The post carries the drive of a leg exercise machine from a floor rail 80 mm wide. Heights count from the rail's top face. A bearing housing, 62 mm across and 90 mm long, lies crosswise on top with its axis at 700 mm. A 20 mm stop peg passes through crosswise, 56 mm below that axis, and limits the drum's turn. Two plates, 80 mm apart over their inner faces, flank the post at 467 mm and hold the weight arm's axle. A pulley strut and a brace meet the rear face at 568 and 246 mm. The user's legs push with up to 770 N, 605 mm to one side of the post, forward, upward or backward as the lever turns. The rope's pulley pulls the strut down with 2.9 kN, 161 mm behind the post's rear face. Sweat and disinfectant reach it. We build 600 a year.

The legs' 770 N at 605 mm is 466 N·m, which bends the post sideways when the lever is level. The pulley's 2.9 kN, 181 mm behind the post's middle, bends it backward with 525 N·m. I use 40 x 80 x 2.5 tube with the 80 mm side across the machine, which suits the sideways bending, matches the rail's width and spaces the axle plates without packing.

Just below the strut the two add up to over 100 MPa. At the 20 mm peg hole, which takes half of each narrow wall, the legs alone give about 62 MPa. The peg also takes blows when a user lets go, so the steel is S355.

The tube is sawn and drilled. Its top is coped to the 62 mm housing, so the weld follows a saddle instead of two points. Welding closes the tube at both ends, and an 8 mm vent near the foot lets the gas out before powder coating.

The model, in OpenSCAD:

```openscad
/*
Drive post.

It lies along x, with x = 0 at the rail's top face and the post's rear face at y = -20.
RAIL_Z and AXIS_Z count from the floor.
*/

$fn = 96;

RAIL = [40, 80, 2.5];
VENT = 8;  // for hollows that welding closes
RAIL_Z = 30;
RAIL_TOP = RAIL_Z + RAIL[0] / 2;
AXIS_Z = 750;
HUB_D = 62;
STOP_R = 56;
STOP_D = 20;

module rounded_rect(w, h, r) {
    offset(r = r)
        offset(delta = -r)
            square([w, h], center = true);
}

// A rectangular tube along x.
module tube(size, length) {
    w = size[0];
    h = size[1];
    wall = size[2];
    rotate([90, 0, 90])
        linear_extrude(height = length)
            difference() {
                rounded_rect(w, h, 2 * wall);
                rounded_rect(w - 2 * wall, h - 2 * wall, wall);
            }
}

// A hole in the wall at y = face, which lets the welding gas out.
module vent(x, face) {
    translate([x, face, 0])
        rotate([90, 0, 0])
            cylinder(d = VENT, h = VENT, center = true);
}

// How far from a round's axis a coped tube ends, keeping a land on its side walls.
function cope(d, size) =
    sqrt(pow(d / 2, 2) - pow(size[0] / 2 - size[2] / 2, 2));

axis = AXIS_Z - RAIL_TOP;

module holes() {
    translate([axis, 0, 0])
        cylinder(d = HUB_D, h = 2 * RAIL[1], center = true);
    translate([axis - STOP_R, 0, 0])
        cylinder(d = STOP_D, h = 2 * RAIL[1], center = true);
}

module post() {
    difference() {
        tube(RAIL, axis - cope(HUB_D, RAIL));
        holes();
        vent(2 * VENT, -RAIL[0] / 2);
    }
}

post();
```
